- Job: the seat for the foam seal along one side edge of a bay cover. Water that gets past the edge must end up outside the bay.
- Datum: x rearward, z up from the floor.
- Cover: 1.5 mm sheet; its outer face runs from (256, 580) to (362, 580), then down to (465, 485).
- Seal: foam 12 wide and 4.5 thick, glued to the cover's underside, to be squeezed to 3 mm. Its outer edge is 0.5 mm from the side plate.
- Front: the bay's wall ends at x 261.5.
- Rear: the panel's outer face is at x 446.5, its top at z 481.
- A cross rail passes underneath at x 316 to 318, its top at z 570.5, and another at x 443 to 445, its top at z 489.
- Load: the seal's squeeze only. Outdoors.
- 800 a year, two to a machine.

The seal needs a parallel face 3 mm under the cover's skin, along both the flat and the slope. A strip of DC01 with a single fold follows that line and is welded to the side plate along its edge.

It is 12 mm wide, like the foam. At 2 mm thick it clears the cross rail by 3 mm on the flat.

The front end butts against the bay's wall at x 261.5. The lower end runs 135 mm down the slope to x 458, almost 12 mm beyond the rear panel's outer face. Water on the slope therefore drips off outside the bay. A ledge that stopped short of the panel would drain into the bay.

Water that gets past the cover's edge falls through the 0.5 mm beside the foam, right onto the joint with the side plate. That weld is stitched, and the front butt isn't welded at all, so without sealant water would drip into the bay through both. The stitches therefore lie underneath, clear of the foam, and after painting a bead of polyurethane sealant from below closes the whole edge, some 235 mm, and the 12 mm butt. It is laid before the bay is fitted out. Over the front cross rail, where only 3 mm are free, it fills the gap.

CAD program (FreeCAD, mm):

```python
"""Seal ledge. Welded along a side plate, under the cover's edge; what water gets onto it runs off behind the rear panel.
The stitches under it, and the bead of sealant that closes its edge and its front butt from below, aren't drawn."""

import FreeCAD as App
import Part
from FreeCAD import Vector
from math import atan2, cos, degrees, radians, sin, tan


def polar(at, radius, angle):
    return at[0] + radius * cos(radians(angle)), at[1] + radius * sin(radians(angle))


SKIN_T = 1.5
TAIL_X = 465
TOP_Z = 580
SHOULDER_X = 362
TAIL_Z = 485
BAY_X = (260, 445)
BAY_T = 1.5
SEAL, SEAL_GAP, LEDGE_T, LEDGE_RUN = (12, 4.5), 3, 2, 135
SLOPE = degrees(atan2(TOP_Z - TAIL_Z, TAIL_X - SHOULDER_X))


def on_slope(run, depth=0):
    """The place that lies `run` down the bay cover's slope and `depth` under its skin."""
    return polar(polar((SHOULDER_X, TOP_Z), run, -SLOPE), -depth, 90 - SLOPE)


def under_cover(depth, front):
    """The cover's line at a depth under its skin, from the lower end of the ledges forward."""
    return [on_slope(LEDGE_RUN, depth), (SHOULDER_X - depth * tan(radians(SLOPE / 2)), TOP_Z - depth), (front, TOP_Z - depth)]


upper = under_cover(SKIN_T + SEAL_GAP, BAY_X[0] + BAY_T)
lower = under_cover(SKIN_T + SEAL_GAP + LEDGE_T, BAY_X[0] + BAY_T)
points = [Vector(x, -SEAL[0] / 2, z) for x, z in upper + lower[::-1]]
ledge = Part.Face(Part.makePolygon(points + points[:1])).extrude(Vector(0, SEAL[0], 0))

# the bend, with an inside radius of LEDGE_T
for (x, z), radius in ((upper[1], 2 * LEDGE_T), (lower[1], LEDGE_T)):
    bend = [e for e in ledge.Edges if e.CenterOfMass.distanceToPoint(Vector(x, 0, z)) < 0.01]
    ledge = ledge.makeFillet(radius, bend)

result = ledge
Part.show(result)
```
